Three posts hold the fixed plate of a spring-applied brake at its distance from the magnet body, and guide the moving armature between them. Design the post.

Datum: the body's pole face. Next come a 0.2 air gap, the armature of 7.6, and a friction disc 5.9 thick with its linings; the fixed plate starts there. A shim ring 5 × 10, nominally 0.5, lies between post and fixed plate. An M5 screw runs through the middle and clamps with about 5 kN. The posts stand on a 54.5 radius, and the armature's open slots will be cut to suit them with 0.4 of play.

The armature slides 0.2 at each release and pushes sideways with up to 181 N a post. It is magnetised while released. 12,000 a year.

Length follows from the stack: 0.2 + 7.6 + 5.9 − 0.5 = 13.2. The shim takes up the differences between discs, so all posts can be made alike, and each is faced to length after parting off.

The post is a plain sleeve, 10 outside to match the shim, with a 5.5 bore for the M5 screw. Its end faces, between the chamfers of 0.3 outside and 0.2 in the bore, have 42 mm². The screw's 5 kN makes 119 MPa there, which the steel bears without setting.

Ordinary steel would lead flux from the pole into the armature's edge and pull it sideways against the post, just when it should slide. Stainless 303 is practically non-magnetic and cuts freely, so it suits turning from bar. The chamfers keep burrs off both edges of the seating faces. A sharp bore would leave 45.6 mm² and 110 MPa, but a burr there would hold the post off its seat and upset the air gap.

The model, in OpenSCAD:

```openscad
// Brake spacer. z = 0 is its end on the shim; the other end, at z = 13.2, stands on the body's pole face.
//
// Sizes that end in _AT count from the motor's front flange face, along the shaft toward the body.

$fn = 96;

CLEAR = [[3, 3.4], [4, 4.5], [5, 5.5], [6, 6.6]];
REAR_BEARING_AT = 150;
BRAKE_L = 24;
BEARING_FLOAT = 0.3;
AIR_GAP = 0.2;
ARMATURE_T = 7.6;
DISC_T = 2.8;
LINING_T = 1.5;
BOND_T = 0.05;
SHIM_T = 0.5;  // on each spacer: disc and armature are measured, and a shim of 0.3 to 0.7, in steps of 0.05, sets the air gap
SPACER_D = 10;
BRAKE_END = REAR_BEARING_AT - BEARING_FLOAT;
BRAKE_AT = BRAKE_END - BRAKE_L;
ARMATURE_AT = BRAKE_AT - AIR_GAP - ARMATURE_T;
DISC_AT = ARMATURE_AT - LINING_T - BOND_T - DISC_T;
LINING_AT = DISC_AT - BOND_T - LINING_T;
SPACER_AT = LINING_AT + SHIM_T;

module spacer_profile() {
    bore = lookup(5, CLEAR) / 2;
    r = SPACER_D / 2;
    length = BRAKE_AT - SPACER_AT;
    polygon([
        [bore + 0.2, 0], [r - 0.3, 0], [r, 0.3], [r, length - 0.3],
        [r - 0.3, length], [bore + 0.2, length], [bore, length - 0.2], [bore, 0.2]
    ]);
}

module spacer() {
    rotate_extrude() spacer_profile();
}

spacer();
```
